The lower half of a palm-sized quadcopter's body carries four folding arms, a tilting camera and a slide-in battery, and takes 10 N pressed on a motor 19.5 mm from an arm's pivot. In mm from the ground and the rotors' centre, nose toward −y: the upper half meets it at z 16.5, rising at 15.5° ahead of y −33; its posts, 3.3 across with 1.1 pilots for 1.4 × 5 tapping screws, whose heads are 2.7 across and 1.15 high, end at x ±25, y ±26.7, z 12.9, and arm roots bored 5.4 turn 120° round them from z 11.4 up; the camera, 17.4 wide, tilts 45° on 2 mm pins reaching x ±11 at y −27, z 12, each with an O-ring 2 × 1 that holds the tilt by friction and a finger of the upper half, 2 wide, that keeps it down; the battery, 22.4 wide with rails 24.6 wide above z 15.7, enters from the tail between z 4.65 and 16.4, stops at y −16.1 and locks with sprung ears 12.4 wide that end at y 33.8 and reach down to z 3.8; its tail spreads from y 27.2 to 26.2 wide at y 30.8 and closes the mouth, and its thumb pad and lip, 9 wide, hang through the belly behind y 27.2, down to z 2.1; a power plug 10.2 wide hangs at x −4.6, y −18.5, z 14. We need 200,000 a year.

Four pivots, a camera and a battery all have to line up as the body closes, so their seats open upward, and the camera's window and the battery's mouth run up to the rim. That lets a two-half mould draw it in ABS with a 0.9 mm skin.

Each post drops 0.8 mm into a socket in a 5.2 mm boss. The boss also guides the arm's bore with 0.1 mm of play a side. The screw's head hides in a 3.2 mm counterbore and clamps 0.9 mm of plastic. Rounds of 0.45 mm join the shoulders to the body, where a push on a motor bends them.

The camera's window is 18.2 mm wide at its sill, 0.4 mm clear a side, and the pin slots are open at the top. Rails leave the battery 0.2 mm a side, and a funnel leads it in. Blocks at y 34 stand 0.2 mm behind its ears. Two channels hold the plug's ends, and their backs are the battery's stop.

The model, in build123d:

```python
"""Lower shell."""

import functools
import math
from build123d import *

SKIN = 0.9
ROOF = 0.9
RIB = 0.9
DRAFT = 1.0
RIB_DRAFT = 0.7
SEAM = 16.5  # where the shells and the arm halves meet
INSIDE_R = SKIN / 2
SHUT_OFF = 3.5  # lean of an opening's edge where the two halves of a mould shut on each other
PIVOT_X = 25
PIVOT_Y = 26.7
ARM_ANGLE = 26
FOLD = 120
TILT_Y = -27
TILT_Z = 12
WAIST_X = 14.8
FLANK = [(17.4, -29), (18.1, -10.2), (WAIST_X, -6.6), (WAIST_X, 11), (17.7, 14.2), (15, 29), (8.4, 35.2)]
TAIL_Y, CHEEK = 36.6, (16.3, -33.4)
NOSE_Y, NOSE_CORNER, NOSE_LEAN = -41.3, (9.3, -40.2), 9.5
NOSE_KINK, NOSE_RISE = -33, 15.5  # ahead of this y the seam climbs by this angle
BELLY_Z, BELLY_CHAMFER, CHIN_FOOT, CHIN_SLOPE = 2.6, (1.6, 1.1), (-25.2, 3.2), 0.5
VENTS, VENT_PITCH, VENT_W, VENT_DEEP, VENT_Y = 8, 3, 2, 1, (-14.7, 22)
VENT_HOLES, VENT_HOLE_PITCH, VENT_HOLE_D = 10, 3.5, 1
WINDOW_X = 9.1
WINDOW_SILL = 5.75
WINDOW_FRONT = -37.7
BAY_Z, BAY_X, BAY_Y = BELLY_Z + SKIN + VENT_DEEP, 13.2, 30.5  # the bay's floor is level from its mouth on
JAMB, JAMB_FLARE = (12.4, 29.3), 28  # foot of the mouth's side, and its angle in plan
LATCH_X = 4.5
LATCH_Y = (27.2, 33.8)
GUIDE_Z, GUIDE_WALL_Y, BAY_RUNNER_X, BAY_RAMP, CHEEK_X = (5.8, 15), 23, 8, 3, 10.7
SHOULDER_R, SHOULDER_FLARE, SHOULDER_BACK, SHOULDER_Z, SHOULDER_CHAMFER = 6, 4, 15.5, (10.4, 23.3), 0.85
MOUTH_Z, MOUTH_R = (11.3, 21.6), 3.6
POST_D = 3.5
POST_END = 12.9
BOSS_D, BOSS_TOP, SCREW_SEAT, COUNTERBORE_D, SCREW_CLEAR = 5.2, 13.7, 12, 3.2, 1.6
BEAM = [(1.5, 3.7, 12.2, 20.4), (16.5, 2.7, 13.7, 19.8)]  # x, half width, underside, top
CAM_W = 17.4
TRUNNION_D = 2
TRUNNION_X = 11
RING_CORD, RING_ROOM = 1, 0.71  # O-ring 2 x 1 of 50 Shore on each pin, squeezed 29%: about 6 mN m of friction against 0.3 from flex and weight
PACK_X = 11.2
PACK_FRONT = -16.1
PACK_Z = (BAY_Z + 0.15, SEAM - 0.1)
PACK_PLAY = 0.2
CAP_Y = 27.2
TONGUE_X = 6.2
LATCH_PLAY = 0.2
CHARGER_Z = 11.9
POWER_X = -4.6
POWER_WAYS = 4
POWER_PITCH = 2.54
POWER_W, POWER_PLUG_Y = POWER_WAYS * POWER_PITCH, PACK_FRONT - 1.1
GUIDE_X = PACK_X + PACK_PLAY
PCB_T = 0.8
POWER_Z = CHARGER_Z + PCB_T


def tan(angle):
    return math.tan(math.radians(angle))


def polar(r, angle):
    return r * math.cos(math.radians(angle)), r * math.sin(math.radians(angle))


def flipped(points):
    return [(-x, y) for x, y in reversed(points)]


def plan(half, front=None, rear=None, inset=0.0, radius=0.0):
    """A symmetric outline from its half; front and rear bow its ends out to that y."""
    with BuildSketch() as outline:
        with BuildLine():
            Polyline(half)
            Polyline(flipped(half))
            for (x, y), bow in ((half[0], front), (half[-1], rear)):
                if bow is None:
                    Line((x, y), (-x, y))
                else:
                    ThreePointArc((x, y), (0, bow), (-x, y))
        make_face()
        if inset:
            offset(amount=-inset, kind=Kind.INTERSECTION)
        if radius:
            fillet(outline.vertices(), radius)
    return outline.face()


def polygon(points):
    return Face(Wire.make_polygon([(*point, 0) for point in points]))


def oblong(x0, x1, y0, y1):
    return polygon([(x0, y0), (x1, y0), (x1, y1), (x0, y1)])


def disc(d, x=0.0, y=0.0):
    return Face(Wire.make_circle(d / 2, Plane((x, y, 0))))


def drawn(face, z0, z1, lean=DRAFT):
    """An outline drawn from z0 to z1, narrowing by its draft."""
    way = Vector(0, 0, math.copysign(1, z1 - z0))
    with BuildPart() as prism:
        extrude(face.translate((0, 0, z0)), abs(z1 - z0), dir=way)
        if lean:
            sides = [side for side in prism.faces() if abs(side.normal_at().Z) < 0.5]
            draft(sides, Plane((0, 0, z0), z_dir=way), lean)
    return prism.solid()


def turned(profile, x=0.0, y=0.0):
    """A solid of revolution about an upright axis, from (r, z) points."""
    return Solid.revolve(Plane.XZ * polygon(profile), 360, Axis.Z).translate((x, y, 0))


def across(profile, half=40.0):
    """A side view of (y, z) points, drawn across the craft."""
    return Solid.extrude(Plane.YZ.offset(-half) * polygon(profile), (2 * half, 0, 0))


def along(profile, y0, y1):
    """A front view of (x, z) points, drawn along the craft."""
    return Solid.extrude(Plane.XZ.offset(-y0) * polygon(profile), (0, y1 - y0, 0))


def both_sides(shape):
    return [shape, shape.mirror(Plane.YZ)]


def at_pivots(shape):
    """Four copies of a feature that is drawn about a pivot, with the arm along +x and the fold toward +y."""
    front = both_sides(shape.rotate(Axis.Z, -ARM_ANGLE).translate((PIVOT_X, -PIVOT_Y, 0)))
    return front + [copy.mirror(Plane.XZ) for copy in front]


def seam_z(y):
    return SEAM + max(NOSE_KINK - y, 0) * tan(NOSE_RISE)


def under_seam():
    return across([(-70, -20), (70, -20), (70, SEAM), (NOSE_KINK, SEAM), (-70, seam_z(-70))], 70)


def hull(z1, inset=0.0):
    """The body's walls from the seam up or down to z1; the outer ones lean out at the nose."""
    z0 = SEAM + math.copysign(3 * bool(inset), SEAM - z1)
    flank = list(FLANK)
    if z1 > SEAM:  # for the upper half; not used here
        for inner, outer in ((2, 1), (3, 4)):
            flank[inner] = tuple(2 * a - b for a, b in zip(FLANK[inner], FLANK[outer]))
    if inset:
        return drawn(plan([NOSE_CORNER, CHEEK, *flank], NOSE_Y, TAIL_Y, inset - 3 * tan(DRAFT), 0.8), z0, z1)
    lean = (32 - SEAM) * tan(NOSE_LEAN)
    with BuildPart() as walls:
        outline = plan([(CHEEK[0] - 3, -46), *flank], None, TAIL_Y, radius=1.5)
        add(drawn(outline, z0, z1))
        if z1 < SEAM:
            add(drawn(outline, SEAM, SEAM + 4, 0))
        wide = (NOSE_CORNER[0] + 3 * (CHEEK[0] - NOSE_CORNER[0]), NOSE_CORNER[1] + 3 * (CHEEK[1] - NOSE_CORNER[1]))
        add(drawn(plan([NOSE_CORNER, wide, (wide[0], 50)], NOSE_Y, None, -lean), 32, 0, NOSE_LEAN), mode=Mode.INTERSECT)
    return walls.solid()


def shoulder_plan(inset=0.0):
    r = SHOULDER_R - inset
    touch, back = polar(r, 90 - SHOULDER_FLARE), inset - SHOULDER_BACK
    end = (back, touch[1] + (touch[0] - back) * tan(SHOULDER_FLARE))
    with BuildSketch() as outline:
        with BuildLine():
            Polyline(touch, end, (end[0], -end[1]), (touch[0], -touch[1]))
            ThreePointArc(touch, (r, 0), (touch[0], -touch[1]))
        make_face()
    return outline.face()


def shoulder(z1, inset=0.0):
    """Half a shoulder about its pivot, from the seam up or down to z1."""
    with BuildPart() as half:
        add(drawn(shoulder_plan(inset), SEAM + math.copysign(bool(inset), SEAM - z1), z1))
        rim = half.edges().group_by(Axis.Z)[-1 if z1 > SEAM else 0].sort_by(Axis.X)[1:]
        if not inset:
            chamfer(rim, SHOULDER_CHAMFER)
        elif inset == SKIN:
            fillet(rim, INSIDE_R)
    return half.solid()


def blended(body, z1):
    """The body with its four shoulders from the seam to z1, rounded where their sides and flats meet its walls, since a crash bends them there."""
    shoulders = at_pivots(shoulder(z1))
    with BuildPart() as form:
        add([body, *shoulders])
        roots = new_edges(body, *shoulders, combined=form.part).filter_by(lambda edge: edge.length > 3)
        upright = roots.filter_by(lambda edge: abs(edge.tangent_at().Z) > 0.9)
        level = roots.filter_by(lambda edge: edge.length > 10 and abs(edge.center().Z - z1) < 0.01)
        fillet(upright + level, INSIDE_R)
    return form.solid()


@functools.cache
def mouth():
    """The window that an arm sweeps; its round ends are the open and the folded stop."""
    (x0, half0, *_), (x1, half1, *_) = BEAM
    taper = math.degrees(math.atan((half0 - half1) / (x1 - x0)))
    half = half0 + x0 * tan(taper) + 0.02
    with BuildPart() as slab:
        with BuildSketch(Plane.YZ):
            with Locations((20 - half, sum(MOUTH_Z) / 2)):
                RectangleRounded(40, MOUTH_Z[1] - MOUTH_Z[0], MOUTH_R)
        extrude(amount=20, both=True)
    opened = slab.solid().rotate(Axis.Z, taper)
    with BuildPart() as window:
        add(opened)
        add(opened.mirror(Plane.XZ).rotate(Axis.Z, FOLD), mode=Mode.INTERSECT)
        add(turned([(0, 10), (11, 10), (11.6, SEAM), (11, 23), (0, 23)]), mode=Mode.INTERSECT)
    return window.solid()


def chin_y(z):
    return CHIN_FOOT[0] - CHIN_SLOPE * (z - CHIN_FOOT[1])


@functools.cache
def lower_form(inset=0.0):
    """Tub, chin, nose plate and shoulder floors; with an inset, the room in them."""
    floor, (wide, high) = BELLY_Z + inset, (size * (1 - inset / 3) for size in BELLY_CHAMFER)
    back, kink = inset * math.hypot(1, CHIN_SLOPE), SEAM - ROOF
    nose = [(chin_y(22) + back, 22)] if inset else [(chin_y(kink), kink), (NOSE_KINK, kink), (-50, seam_z(-50) - ROOF), (-50, 22)]
    with BuildPart() as form:
        add(hull(floor, inset))
        add(across([(-60, floor + high), (60, floor + high), (60, -5), (-60, -5)]), mode=Mode.SUBTRACT)
        edge = plan([(CHEEK[0] - 3, -46), *FLANK], None, TAIL_Y, inset + (SEAM - floor - high) * tan(DRAFT))
        add(drawn(edge, floor + high, floor, math.degrees(math.atan(wide / high))))
        add(hull(floor - 1, inset), mode=Mode.INTERSECT)
        add(across([(50, 22), (50, 0), (chin_y(0) + back, 0), *nose]), mode=Mode.INTERSECT)
        if inset == SKIN:
            chin = form.faces().filter_by(lambda face: face.normal_at().Y < -0.5).sort_by(SortBy.AREA)[-1]
            fillet(chin.edges().sort_by(Axis.Z)[:-1], INSIDE_R)
        if inset:
            add(at_pivots(shoulder(SHOULDER_Z[0] + inset * ROOF / SKIN, inset)))
            half = (VENTS - 1) * VENT_PITCH / 2 + VENT_W / 2 + inset
            add(drawn(oblong(-half, half, VENT_Y[0] - inset, VENT_Y[1] + inset), BELLY_Z, floor + VENT_DEEP, 0), mode=Mode.SUBTRACT)
        else:
            add(under_seam(), mode=Mode.INTERSECT)
    return form.solid() if inset else blended(form.solid(), SHOULDER_Z[0])


def rooted(post, face, end):
    """A pivot's post or boss, with a round where it leaves the wall's face; its end lies in the wall."""
    with BuildPart() as foot:
        add([post, drawn(disc(BOSS_D + 2), face, end, 0)])
        fillet(foot.edges().filter_by_position(Axis.Z, face - 0.01, face + 0.01).sort_by(SortBy.RADIUS)[0], INSIDE_R)
    return foot.solid()


def camera_window():
    return drawn(oblong(-WINDOW_X, WINDOW_X, WINDOW_FRONT, TILT_Y + 5), WINDOW_SILL, 22, -RIB_DRAFT)


def battery_mouth(end=40):
    """The opening in the tail; its jambs carry on the funnel's flare."""
    x, y = JAMB
    return drawn(plan([JAMB, (x + (end - y) * tan(JAMB_FLARE), end)]), BAY_Z, 22, -SHUT_OFF)


def catch_notch():
    """Open toward the tail, so that the thumb on the catch draws the battery out."""
    return drawn(oblong(-LATCH_X - 0.3, LATCH_X + 0.3, LATCH_Y[0] - 0.3, 40), 1, BAY_Z + 1, 0)


def bay_guide():
    """One side of the bay: a funnel and a wall at the mouth, then a low rail that runs to the battery's stop."""
    low, high = GUIDE_Z
    x = GUIDE_X - (PACK_Z[1] - high) * tan(DRAFT)
    funnel = [(x, PACK_FRONT + 1), (x, CAP_Y - 0.4), (BAY_X, BAY_Y - 0.3)]
    back = [(BAY_X + 1.2, BAY_Y - 0.8), (x + RIB - 0.1, CAP_Y - 0.6), (x + RIB - 0.1, PACK_FRONT + 1)]
    with BuildPart() as guide:
        add(drawn(polygon(funnel + back), high, BELLY_Z, -DRAFT))
        add(across([(-20, low), (GUIDE_WALL_Y - 1, low), (GUIDE_WALL_Y, high + 1), (-20, high + 1)]), mode=Mode.SUBTRACT)
    return guide.solid()


def plug_posts():
    """Two channels that take the ends of the power plug as the shells close; their backs are the battery's stop."""
    half, top, play = POWER_W / 2, POWER_Z + POWER_PITCH, 0.15
    y0, y1 = POWER_PLUG_Y - POWER_PITCH - play, POWER_PLUG_Y + play
    pocket = oblong(-half - play, half + play, y0, y1)
    with BuildPart() as posts:
        add(drawn(oblong(-half - play - RIB, half + play + RIB, y0 - RIB, PACK_FRONT), top - 0.4, BELLY_Z, -RIB_DRAFT))
        add(drawn(pocket, POWER_Z, BELLY_Z, RIB_DRAFT), mode=Mode.SUBTRACT)
        add(drawn(pocket, POWER_Z, top, -RIB_DRAFT), mode=Mode.SUBTRACT)
        add(drawn(pocket, top - 1.1, top, -30), mode=Mode.SUBTRACT)
        add(drawn(oblong(0.7 - half, half - 0.7, y0 - 3, y1 + 3), top, BELLY_Z - 1, RIB_DRAFT), mode=Mode.SUBTRACT)
    return [post.translate((POWER_X, 0, 0)) for post in posts.solids()]


floor, step = BELLY_Z + SKIN, VENT_Y[1] + SKIN
with BuildPart() as ribs:
    add(both_sides(bay_guide()))
    add(both_sides(drawn(oblong(BAY_RUNNER_X, BAY_RUNNER_X + RIB, step - 0.5, 40), BAY_Z, BELLY_Z, 0)))
    add(across([(step - 0.5, BAY_Z), (step, BAY_Z), (step + BAY_RAMP, floor), (step - 0.5, floor)], GUIDE_X))
    add(both_sides(drawn(oblong(LATCH_X, TONGUE_X + 0.3, LATCH_Y[1] + LATCH_PLAY, 40), BAY_Z, BELLY_Z, 0)))  # the catch's ears lock ahead of these
    add(both_sides(drawn(oblong(CAM_W / 2 + RING_ROOM, CHEEK_X, -33, TILT_Y + 3), TILT_Z + 2, BELLY_Z, -RIB_DRAFT)))
    add(plug_posts())
    add(lower_form(SKIN / 2), mode=Mode.INTERSECT)
with BuildPart() as shell:
    add(lower_form())
    add(lower_form(SKIN), mode=Mode.SUBTRACT)
    add(at_pivots(mouth()), mode=Mode.SUBTRACT)
    add(ribs.part)
    add([camera_window(), battery_mouth(), catch_notch()], mode=Mode.SUBTRACT)
    # Pivot bosses, which take the posts' ends and the screws
    floor, socket = SHOULDER_Z[0], POST_D / 2 - 0.03
    boss = [(0, floor + 0.5), (BOSS_D / 2, floor + 0.5), (BOSS_D / 2, BOSS_TOP - 0.3), (BOSS_D / 2 - 0.3, BOSS_TOP), (0, BOSS_TOP)]
    add(at_pivots(rooted(turned(boss), floor + ROOF, floor + 0.5)))
    hole = [(0, floor), (COUNTERBORE_D / 2, floor), (COUNTERBORE_D / 2, SCREW_SEAT), (SCREW_CLEAR / 2, SCREW_SEAT), (SCREW_CLEAR / 2, POST_END), (socket, POST_END), (socket, BOSS_TOP), (0, BOSS_TOP)]
    add(at_pivots(turned(hole)), mode=Mode.SUBTRACT)
    # Slots for the camera's pins, and seats with a lead-in for their friction rings
    seat = CAM_W / 2 + RING_ROOM
    for r, x, flare in ((TRUNNION_D / 2 + 0.1, TRUNNION_X + 1, 0.3), (TRUNNION_D / 2 + RING_CORD, seat, 0.05)):
        with BuildSketch(Plane.YZ):
            with Locations((TILT_Y, TILT_Z)):
                Circle(r)
                Polygon((-r, 0), (r, 0), (r + 0.02, 1.6), (r + flare, 2.1), (-r - flare, 2.1), (-r - 0.02, 1.6), align=None)
        extrude(amount=x, both=True, mode=Mode.SUBTRACT)
    ramp = [(seat - 0.05, TILT_Z + 0.9), (seat + 0.5, TILT_Z + 2.1)]
    add(along(ramp + flipped(ramp), TILT_Y - 1.9, TILT_Y + 1.9), mode=Mode.SUBTRACT)
    # Ribbed, perforated belly
    with BuildSketch(Plane((0, sum(VENT_Y) / 2, BELLY_Z))):
        with GridLocations(VENT_PITCH, 0, VENTS, 1):
            Rectangle(VENT_W, VENT_Y[1] - VENT_Y[0])
    extrude(amount=VENT_DEEP, taper=3, mode=Mode.SUBTRACT)
    with BuildSketch(Plane((0, sum(VENT_Y) / 2, BELLY_Z))):
        with GridLocations(VENT_PITCH, VENT_HOLE_PITCH, VENTS, VENT_HOLES):
            Circle(VENT_HOLE_D / 2)
    extrude(amount=VENT_DEEP + SKIN, mode=Mode.SUBTRACT)

result = shell.part
```
